Inside the rubber suction pad of a table stand, a stiff insert spreads the pull of a lifting lug over the pad's middle. The lug's flat base, 56 × 22 mm and 2 mm thick, is spot welded centrally on top; it has two 4.2 mm holes, 12 mm either side of the centre along its length, by which it can be located. The load is 360 N upwards, shared by the lug's two ends. The rubber is 4 mm thick at the middle and must cover the insert above and below, except for a 61 × 27 mm window round the lug, where the mould closes on the bare top face. The pad seals at 64.5 mm radius, and at least 25 mm of free rubber must remain inside that to stretch. Damp reaches the window. We need 50,000 a year.

Welding calls for bare low-carbon steel, so this is a disc of 1.5 mm DC01, pierced, half-sheared and blanked in a two-station die. It is zinc plated after welding, because the window stays open to damp.

At 68 mm across it leaves 30 mm of free rubber, and its thickness leaves 1.25 mm of rubber on each face. Four 5 mm holes on a 27 mm radius let the rubber key through. They sit on the diagonals, 3 mm clear of the window, so the mould's closing face stays whole, and 4.5 mm from the rim.

Two half-sheared pips, 4 mm across and 0.8 mm high, drop into the lug's holes with 0.1 mm of play all round. They place the lug for welding without a fixture pin, and they stay below its 2 mm base.

The part in FreeCAD (millimetres):

```python
"""Plate."""

import math

import FreeCAD as App
import Part
from FreeCAD import Vector

PLATE_D, PLATE_T = 68, 1.5
KEY_HOLES, KEY_D, KEY_R = 4, 5, 27  # the rubber keys through the plate
PIP_D = 4
PIP_H = 0.8
PIP_X = 12

pip_places = [(-PIP_X, 0), (PIP_X, 0)]

plate = Part.makeCylinder(PLATE_D / 2, PLATE_T)
for i in range(KEY_HOLES):
    angle = math.radians(180 / KEY_HOLES + i * 360 / KEY_HOLES)
    place = Vector(KEY_R * math.cos(angle), KEY_R * math.sin(angle), -1)
    plate = plate.cut(Part.makeCylinder(KEY_D / 2, PLATE_T + 2, place))

pips = [Part.makeCylinder(PIP_D / 2, PIP_H, Vector(x, y, PLATE_T)) for x, y in pip_places]
sockets = [Part.makeCylinder(PIP_D / 2, PIP_H, Vector(x, y, 0)) for x, y in pip_places]

result = plate.multiFuse(pips).cut(sockets).removeSplitter()
Part.show(result)
```
